Two video antennas must stand beside a drone's nose and spread outward, clear of propellers and battery.

Datum: the top face of the nose plate, on the centre line; x sideways, y rearward from the aircraft's centre, z up.
- Nose: 42 mm wide. Two M3 screws enter it at x = ±12, y = -77.
- Antenna jacks: SMA, 6.5 mm panel hole, panel 2.5 mm thick, with an 8 mm hexagon 2 mm high beneath. The panel's top is at x = ±30, y = -95, z = -10; its axis leans 24.5° outward and 14° back. The jack must not turn when the antenna is screwed on.
- Room: y = -115 to -58, between a screw head and the battery.
- Each antenna weighs 12 g and is 177 mm long; landing shock 600 m/s².
- Outdoors; 4,000 a year. The material must not screen the antennas.

The jacks sit lower than the plate and outside it, so the holder is a yoke: a 2.5 mm bridge over the nose, a leg down each side, and a slanted ear on each leg. Glass-filled nylon is stiff and does not screen the antennas, and a moulding gives both slants at once.

The legs are 43.2 mm apart at the top, so they drop over the 42 mm nose and splay by 3° for the tool. They are 2.2 mm thick and about 19 mm wide. An antenna in a landing pulls with 7 N, some 60 mm outboard of its leg, which bends it to about 30 MPa, well inside what the material takes.

Each ear has a 7 mm radius. Under its 2.5 mm panel is a pocket 1.5 mm deep with flats 8.25 mm apart, which holds the jack's hexagon. The pocket opens to the ear's low side, so it leaves the mould without a slide. The slanted jack holes would need slides, so they are drilled in a jig. Most inside corners are blended by 1 mm.

The model, in CadQuery:

```python
"""Antenna holder. A yoke over the nose, with a slanted ear on each side for an SMA jack; z = 0 is the under face of the bridge."""

import math
import cadquery as cq

ARM_Z = 57
PLATE_T = 2
M3_CLEAR = 3.4
DRAFT = 1
SHUT_DRAFT = 3
TUBE = 20
ROOF_Z = ARM_Z + TUBE / 2  # under face of the top plate
TOP_Z = ROOF_Z + PLATE_T
NOSE_W = 42
NOSE_GAP = 30
BLOCK_T = 6
BLOCK_HOLE_Y = 2.5
BLOCK_YS = (-79.5, -121.5)
NOSE_BLOCKS = [(s * (NOSE_GAP - BLOCK_T) / 2, y) for y in BLOCK_YS for s in (-1, 1)]
NOSE_POSTS = [(x, y + BLOCK_HOLE_Y) for x, y in NOSE_BLOCKS]
ANTENNA_AT, ANTENNA_OUT, ANTENNA_BACK = (30, -95, 59), 24.5, 14
SMA_HOLE = 6.5
SMA_POCKET_AF = 8.25
SMA_POCKET_H = 1.5
YOKE_T, YOKE_W, YOKE_Y0, YOKE_Y1, EAR_R = 2.5, 34, -104, -72, 7
YOKE_SPAN, YOKE_LEG_T, YOKE_LEG_L, YOKE_FILLET, YOKE_BLEND, YOKE_DEEP = NOSE_W + 1.2, 2.2, 19, 0.8, 1, 20


def antenna_place(side):
    x, y, z = ANTENNA_AT
    return (
        cq.Location((side * x, y, z))
        * cq.Location((0, 0, 0), (1, 0, 0), -ANTENNA_BACK)
        * cq.Location((0, 0, 0), (0, 1, 0), side * ANTENNA_OUT)
    )


def ear_place(side):
    """The upper face of an ear, in the holder's coordinates."""
    return cq.Location((0, 0, -TOP_Z)) * antenna_place(side)


def yoke_section(more, top):
    """Across the nose: the room between the yoke's legs, or so much more."""
    x, splay = YOKE_SPAN / 2 + more, math.tan(math.radians(SHUT_DRAFT))
    low, high = x + YOKE_DEEP * splay, x - top * splay
    return (
        cq.Workplane("XZ")
        .polyline([(low, -YOKE_DEEP), (high, top), (-high, top), (-low, -YOKE_DEEP)])
        .close()
        .extrude(-2 * YOKE_Y0)
        .edges("|Y and >Z")
        .fillet(YOKE_FILLET + more)
    )


def jack_pocket(side):
    """Takes the hexagon of an SMA jack between two flats, and is open to the ear's low side."""
    flat = SMA_POCKET_AF / 2
    corner = flat / math.cos(math.radians(30))
    place = ear_place(side) * cq.Location((0, 0, -YOKE_T - SMA_POCKET_H), (0, 0, 1), 90 - side * 60)
    return (
        cq.Workplane(cq.Plane(place))
        .polyline([(2 * EAR_R, -flat), (2 * EAR_R, flat), (-corner / 2, flat), (-corner, 0), (-corner / 2, -flat)])
        .close()
        .offset2D(SMA_POCKET_H * math.tan(math.radians(2 * DRAFT)), "intersection")
        .extrude(SMA_POCKET_H, taper=2 * DRAFT)
    )


def below(side, depth):
    """All that lies deeper than this under the upper face of an ear."""
    place = ear_place(side) * cq.Location((0, 0, -depth))
    return cq.Workplane(cq.Plane(place)).rect(4 * YOKE_SPAN, 4 * YOKE_SPAN).extrude(-4 * YOKE_DEEP)


def under_ear(side):
    """All that lies under an ear and its leg."""
    return (
        cq.Workplane("XY")
        .box(2 * YOKE_SPAN, 2 * YOKE_SPAN, 4 * YOKE_DEEP)
        .translate((side * (YOKE_SPAN / 2 - 1 + YOKE_SPAN), ANTENNA_AT[1], -2 * YOKE_DEEP))
        .intersect(below(side, YOKE_T + SMA_POCKET_H))
    )


centre_x, centre_y, _ = (ear_place(1) * cq.Location((0, 0, -YOKE_T))).toTuple()[0]


def inside_corner(edge):
    """The sharp hollow edges: the plate against the bridge, and the ears against the legs."""
    x, y, z = edge.Center().toTuple()
    x = abs(x)
    leg_x = YOKE_SPAN / 2 + YOKE_LEG_T
    at_plate = abs(x - YOKE_W / 2) < 0.5 and abs(y - YOKE_Y0 - YOKE_LEG_L) < 0.5 and z > 0
    at_ear = leg_x < x < leg_x + 0.7 and abs(y - centre_y) < EAR_R and z < -YOKE_T
    return at_plate or at_ear


ear_root = (YOKE_SPAN + YOKE_LEG_T) / 2
ear = (
    cq.Workplane("XY", origin=(0, 0, -YOKE_DEEP))
    .moveTo(ear_root, centre_y - EAR_R)
    .lineTo(centre_x, centre_y - EAR_R)
    .threePointArc((centre_x + EAR_R, centre_y), (centre_x, centre_y + EAR_R))
    .lineTo(ear_root, centre_y + EAR_R)
    .close()
    .extrude(YOKE_DEEP, taper=DRAFT)
    .intersect(below(1, 0))
)

holder = (
    cq.Workplane("XY", origin=(0, YOKE_Y0 + YOKE_LEG_L / 2, -YOKE_DEEP))
    .rect(2 * YOKE_SPAN, YOKE_LEG_L)
    .extrude(YOKE_DEEP + 2 * YOKE_T, taper=DRAFT)
    .intersect(yoke_section(YOKE_LEG_T, YOKE_T))
    .union(ear)
    .union(ear.mirror("YZ"))
    .cut(yoke_section(0, 0))
)
for side in (1, -1):
    jack_hole = cq.Workplane(cq.Plane(ear_place(side))).circle(SMA_HOLE / 2).extrude(-YOKE_T)
    holder = holder.cut(under_ear(side)).cut(jack_pocket(side)).cut(jack_hole)

plate_l = YOKE_Y1 - YOKE_Y0 - YOKE_LEG_L / 2
plate = (
    cq.Workplane("XY", origin=(0, YOKE_Y1 - plate_l / 2, 0))
    .placeSketch(cq.Sketch().rect(YOKE_W, plate_l).vertices().fillet(4))
    .extrude(YOKE_T, taper=DRAFT)
)
holder = holder.union(plate).edges().filter(inside_corner).fillet(YOKE_BLEND)
holder = holder.cut(cq.Workplane("XY").pushPoints(NOSE_POSTS[:2]).circle(M3_CLEAR / 2).extrude(YOKE_T))

result = holder
```
